Two halves of an exhaust downpipe meet at a clamped joint, and this flange ends the upper one. Its sealing face is the datum. The opposite flange has a flat face and a recess 86 mm wide and 3 mm deep; a bought V-band clamp grips rims of 103.6 mm with 4.3 mm edges and 20° backs, and its jaws reach in to a diameter of 96 mm. The elbow above is 82.55 x 1.5 mm tube in stainless 304, up to 2% oval, and ends 6 mm behind the face. The band is pulled to about 6 kN, the halves must turn on each other while it is slack, and the gas is at 900 °C and 1 bar gauge. 400 are needed annually.

Centring, sealing and turning are kept apart. A spigot of 85.6 mm centres in the 86 mm recess, with 0.2 mm a side to turn in. It is 2.5 mm long, 0.5 mm less than the recess, so the flat faces take the clamp's force and seal.

The rim and taper are the clamp's standard. Behind them the hub is 90 mm, 3 mm a side clear of the jaws.

The tube's end sits in a socket of 83.6 mm, 5 mm deep. A 2% oval end measures 83.4 mm at its widest and still goes in. The hub leaves 3.2 mm of wall round it for the weld, and the 79.5 mm bore continues the tube's.

The flange is 304, like the tube, and turned from thick-walled stock, which keeps face, taper and spigot true to each other.

CAD program (CadQuery, mm):

```python
"""Upper flange."""

import math
import cadquery as cq

BEVEL = 0.5
V_ANGLE, RIM_W = 20, 4.3  # flank and rim edge of standard V-band flanges
RIM_D, HUB_D, HUB_L = 103.6, 90, 11  # rim of a 3 1/2 in V-band flange
JOINT_BORE = 79.5
SPIGOT_D = 85.6
SPIGOT_L = 2.5
SOCKET_D, SOCKET_L = 83.6, 5  # takes a tube end that is 2% oval


def tan(angle):
    return math.tan(math.radians(angle))


def hub_and_taper(hub_d, hub_end, rim_d, face):
    return [(hub_d - 2 * BEVEL, hub_end), (hub_d, hub_end - BEVEL), (hub_d, face + RIM_W + (rim_d - hub_d) / 2 * tan(V_ANGLE)), (rim_d, face + RIM_W)]


def land_and_pilot(rim_d, face, pilot_d, pilot_end):
    return [(rim_d, face + BEVEL), (rim_d - 2 * BEVEL, face), (pilot_d, face), (pilot_d, pilot_end + BEVEL), (pilot_d - 2 * BEVEL, pilot_end)]


def socket(d, mouth, depth, bore):
    return [(d + 2 * BEVEL, mouth), (d, mouth - BEVEL), (d, mouth - depth), (bore, mouth - depth)]


UPPER_BACK = hub_and_taper(HUB_D, HUB_L, RIM_D, 0)
UPPER_FACE = land_and_pilot(RIM_D, 0, SPIGOT_D, -SPIGOT_L)
UPPER_INSIDE = [*socket(SOCKET_D, HUB_L, SOCKET_L, JOINT_BORE), (JOINT_BORE, -SPIGOT_L)]
outline = UPPER_BACK + UPPER_FACE + UPPER_INSIDE[::-1]

result = (
    cq.Workplane("XZ")
    .polyline([(d / 2, z) for d, z in outline])
    .close()
    .revolve(360, (0, 0, 0), (0, 1, 0))
)
```
